We need a support for the thin screen in the inlet of a high-vacuum pump. Air rushing in can press on the screen with 150 N; take it all at the centre. The rotor spins 4.5 mm below the seat and must never be touched.

Take the seat in the case as z = 0, up positive. It is a ledge from radius 104.5 to a bore of radius 106.6. The screen is a 0.4 mm sheet of radius 106.4. It lies on your part, and a wire ring in the bore holds its edge down with the screen's top at z = 5.4. An M4 screw from above holds the screen's middle to your part. The screen's holes reach out to radius 104.

Gas must pass: block no more than an eighth of the opening. Chlorine and fluorine gases flow through. 600 a year.

The wire ring fixes the thickness: 5.4 less the 0.4 mm screen leaves 5 mm. A flat wheel, laser-cut from 5 mm stainless 304 plate, needs no tool and resists the gas.

Six ribs run from a hub of radius 7 to a rim between radii 102.4 and 106.4. The rim rests on the ledge and covers no more than the outer 1.6 mm of the perforation. Opposite ribs act as three beams across 209 mm. With ribs 4 mm wide, 150 N at the centre gives 50 × 209 / 4 / 16.7 = 157 MPa, below the yield of about 205 MPa. The sag is about 1.2 mm, which leaves 3.3 mm to the rotor. Collapse comes near 300 N, so there is a factor of two and no more.

Ribs, hub and rim together block about 11% of the opening. Ribs nearly as wide as the plate is thick also cut cleanly. The hub has an M4 thread for the screen's screw.

CAD program (CadQuery, mm):

```python
"""Screen frame. Its ribs keep the screen off the rotor in an air inrush."""

import cadquery as cq

INLET_RECESS_R = 106.6
SCREEN_R = INLET_RECESS_R - 0.2
FRAME_R = 102.4
FRAME_T = 5
FRAME_HUB_R = 7
FRAME_RIBS = 6
FRAME_RIB_W = 4

frame = cq.Workplane("XY").circle(SCREEN_R).circle(FRAME_R).extrude(FRAME_T)
hub = cq.Workplane("XY").circle(FRAME_HUB_R).extrude(FRAME_T)
rib = (
    cq.Workplane("XY")
    .center(FRAME_R / 2 + 1, 0)
    .rect(FRAME_R, FRAME_RIB_W)
    .extrude(FRAME_T)
)

for i in range(FRAME_RIBS):
    hub = hub.union(rib.rotate((0, 0, 0), (0, 0, 1), i * 360 / FRAME_RIBS))

frame = frame.union(hub).faces(">Z").workplane(origin=(0, 0, FRAME_T)).hole(2 * 2)

result = frame
```
